- Holds one end of a conveyor's tail pulley, and slides along the bed's side to tension the belt.
- All positions from the pulley's axis, x toward the bed, z up.
- Shaft 25.4 mm. Its flange bearing is held by two M8 screws 76.2 mm apart.
- Bed side: four M8 screws at x = 120 and 176 mm, z = ±30 mm. The plate must move 20 mm outward and 10 mm inward.
- A fixed lug for the tensioning screw stands out of the bed between those screws, at x = 142 to 155 mm, 22 mm high.
- A roller axle is held by one M6 screw at (77, -35). A nip filler takes M6 screws at (52, 22) and (78, 22).
- The tensioning screw pushes on a second lug, which stands on this part's outer face.
- Load: 500 N of belt pull.
- The bed is 101.6 mm high.
- Needed: 120 a year, for left and right.

Belt pull stresses this plate very little; its threads set the thickness. In 7.94 mm steel the bearing screws engage six turns of M8, without nuts behind.

The outline is as high as the bed and ends in a 50.8 mm radius round the pulley's axis. The shaft passes through a 32 mm hole with 3.3 mm to spare all round.

Four slots, 9 mm wide with 30 mm between end centres, give the whole travel. Between them a 52 x 34 mm window lets the fixed lug through. At either end of the travel the lug keeps at least 4 mm from the window's edges.

Roller and filler are screwed to the plate, so they keep their place relative to the pulley. Every hole goes straight through, and one laser-cut, tapped part serves both sides. Powder coating follows once its lug is welded on.

The part in build123d (millimetres):

```python
"""Tail plate."""

import itertools
from math import cos, radians, sin
from build123d import *

END_T = 7.94
CONVEYOR_L = 1778
BELT_T = 6
PULLEY_D = 101.6
PULLEY_R = PULLEY_D / 2
PULLEY_X = CONVEYOR_L / 2 - BELT_T - PULLEY_R
END_BOLT_X = 684
SIDE_BOLTS = list(itertools.product((-28, 28), (-30, 30)))
END_PLATE_L, TAKE_UP, WINDOW = 208, (-10, 20), (154, 52, 34)
FILLER_SCREWS = [(52, 22), (78, 22)]
SHAFT_D = 25.4
FLANGE_PITCH = 76.2
FLANGE_TILT = 55
SNUB_AT = (77, -35)
FLANGE_BOLTS = [(s * FLANGE_PITCH / 2 * cos(radians(FLANGE_TILT)), s * FLANGE_PITCH / 2 * sin(radians(FLANGE_TILT))) for s in (1, -1)]
CLEAR = {3: 3.4, 4: 4.5, 5: 5.5, 6: 6.6, 8: 9, 10: 11}
DOWN = (0, 0, -1)
HANGING = (Align.CENTER, Align.CENTER, Align.MAX)


def facing(way, points):
    """Places at the points, with z pointing out of the face."""
    return [Plane(tuple(p), z_dir=way).location for p in points]


def bottom(points, z=0, at=(0, 0)):
    return facing(DOWN, [(at[0] + x, at[1] + y, z) for x, y in points])


def bore(d, depth, places):
    with Locations(*places):
        Cylinder(d / 2, depth, align=HANGING, mode=Mode.SUBTRACT)


def end_plate():
    """Origin on the pulley's axis, x toward the bed. The plate lies flat: y here is the brief's z."""
    with BuildSketch() as sketch:
        Circle(PULLEY_R)
        Rectangle(END_PLATE_L, PULLEY_D, align=(Align.MIN, Align.CENTER))
        fillet(sketch.vertices().group_by(Axis.X)[-1], 6)
        Circle(SHAFT_D / 2 + 3.3, mode=Mode.SUBTRACT)
    extrude(sketch.sketch, END_T)
    bore(8, END_T, bottom(FLANGE_BOLTS))
    bore(CLEAR[6], END_T, bottom([SNUB_AT]))


with BuildPart() as part:
    end_plate()
    with BuildSketch():
        with Locations(*[(PULLEY_X - END_BOLT_X + x + sum(TAKE_UP) / 2, y) for x, y in SIDE_BOLTS]):
            SlotCenterToCenter(TAKE_UP[1] - TAKE_UP[0], CLEAR[8])
        with Locations((WINDOW[0], 0)):
            RectangleRounded(*WINDOW[1:], 4)
    extrude(amount=END_T, mode=Mode.SUBTRACT)
    bore(CLEAR[6], END_T, bottom(FILLER_SCREWS))

result = part.part
```
